- Holds a bicycle by its top tube, at two places, on the front of a wall hanger.
- Top tubes: 25 to 55 mm thick. Small frames leave 350 mm of free length.
- Datum: the front face of the head plate behind it, 28 × 31 mm, with two M4 threads 8 mm above and 8 mm below its centre.
- The middle of each seat must lie at least 40 mm in front of the datum, for the handlebar to clear the wall. The hanger can be drawn out further for thin tubes that lie off the middle.
- Foam pads, 9 mm thick, will line whatever touches the tube.
- Nothing hard may stand proud where the tube is lifted in.
- Load: 196 N, shared by both places, or for a moment all on one.
- Indoors; 20,000 a year, at low cost.

Two hooks at the ends of a bar hold the tube steadily, and 300 mm overall fits the small frames. Bar and hooks are one pressing in S355, 3.42 mm thick, from a progressive die. It wastes much of the strip, but needs no welds.

The bar stands on edge, 30 mm high in the middle and 25 mm at the ends, so it is stiff against the load. The hooks bend across their thickness and govern it. With all 196 N on one hook, and a 25 mm tube lying 15 mm forward of the centre, the moment is 11.7 N m. On 22 × 3.42 mm that is about 270 MPa, below the yield of 355.

Each hook is 68 mm wide at its floor, outside, which leaves 49 mm between the pads. The flanks flare by 16.5° to lead the tube in. The cradle's centre is 46 mm in front of the datum.

The M4 screws are countersunk flush, two thirds of the way through the steel.

The front flanks run 39 mm up from the floor's outer corner and the pads 41 mm, so the foam reaches 2 mm past the steel where the tube is lifted in. Flanks of 43 mm would leave 2 mm of bare steel standing proud there, which the brief forbids. The corners of the tips are rounded to 2 mm.

CAD program (FreeCAD, mm):

```python
"""Crossbar."""

import FreeCAD as App
import Part
from FreeCAD import Vector
from math import cos, radians, sin, tan

SCREW_Z = 8
BAR_T, BAR_L, BAR_H, BAR_END_H, BAR_CORNER = 3.42, 300, 30, 25, 2
BAR_MIDDLE, HOOK_W = 40, 22
KNEE, CRADLE_LOW, CRADLE_FLOOR, FLANK, FLARE, CRADLE_R = 16.5, 57.5, 68, 39, 16.5, 12  # the front flank ends 2 mm below the pad's end
BAR_HOLE = 4.5
BAR_SINK = 9
HOOK_Y = (BAR_L - HOOK_W) / 2
KNEE_Z = KNEE - CRADLE_R * tan(radians(FLARE / 2))
FLOOR_X = (CRADLE_LOW - KNEE) * tan(radians(FLARE))
CRADLE_X = FLOOR_X + CRADLE_FLOOR / 2


def prism(points, direction):
    """The closed outline through the points, extruded."""
    return Part.Face(Part.makePolygon(points + points[:1])).extrude(direction)


def rounded(plate, corners):
    """The plate with its corner edges rounded, each given by its midpoint and radius."""
    for midpoint, radius in corners:
        edge = min(plate.Edges, key=lambda e: e.CenterOfMass.distanceToPoint(midpoint))
        plate = plate.makeFillet(radius, [edge])
    return plate


def symmetric(half):
    """The corners of one half, and their mirror images across u = 0."""
    return half + [(-u, v) for u, v in reversed(half)]


def on_flank(side, up, depth):
    """A place (x, z) on the cradle's rear (-1) or front (1) flank: up from the floor's corner, and depth in from the outside."""
    a = radians(FLARE)
    return CRADLE_X + side * (CRADLE_FLOOR / 2 + up * sin(a) - depth * cos(a)), -CRADLE_LOW + up * cos(a) + depth * sin(a)


def floor_corner(side, depth):
    return on_flank(side, depth * tan(radians(90 - FLARE) / 2), depth)


def bar_plate():
    """The crossbar above the hooks' first bend."""
    end, root = BAR_L / 2, BAR_L / 2 - HOOK_W
    outline = symmetric([
        (BAR_MIDDLE / 2, -BAR_H / 2), (root, -BAR_END_H / 2), (root, -KNEE_Z), (end, -KNEE_Z),
        (end, BAR_END_H / 2), (root, BAR_END_H / 2), (BAR_MIDDLE / 2, BAR_H / 2)])
    plate = prism([Vector(0, y, z) for y, z in outline], Vector(BAR_T, 0, 0))
    corners = symmetric([(root, -BAR_END_H / 2), (end, BAR_END_H / 2)])
    return rounded(plate, [(Vector(BAR_T / 2, y, z), BAR_CORNER) for y, z in corners])


t, outer, inner = BAR_T, CRADLE_R, CRADLE_R - BAR_T
outer_bends = [(0, -KNEE), floor_corner(-1, 0), floor_corner(1, 0)]
inner_bends = [floor_corner(1, t), floor_corner(-1, t), (t, t * tan(radians(FLARE / 2)) - KNEE)]
tip_x, tip_z = on_flank(1, FLANK, t / 2)

# a hook
profile = [(0, 0), *outer_bends, on_flank(1, FLANK, 0), on_flank(1, FLANK, t), *inner_bends, (t, 0)]
hook = prism([Vector(x, -BAR_L / 2, z) for x, z in profile], Vector(0, HOOK_W, 0))
hook = rounded(hook, [(Vector(x, -HOOK_Y, z), outer) for x, z in outer_bends]
               + [(Vector(x, -HOOK_Y, z), inner) for x, z in inner_bends]
               + [(Vector(tip_x, side * HOOK_W / 2 - HOOK_Y, tip_z), BAR_CORNER) for side in (-1, 1)])

result = bar_plate().fuse([hook, hook.mirror(Vector(0, 0, 0), Vector(0, 1, 0))]).removeSplitter()
for z in (-SCREW_Z, SCREW_Z):
    hole = Part.makeCylinder(BAR_HOLE / 2, t, Vector(0, 0, z), Vector(1, 0, 0))
    sink = Part.makeCone(BAR_SINK / 2, 0, BAR_SINK / 2, Vector(t, 0, z), Vector(-1, 0, 0))
    result = result.cut(hole).cut(sink)

Part.show(result)
```
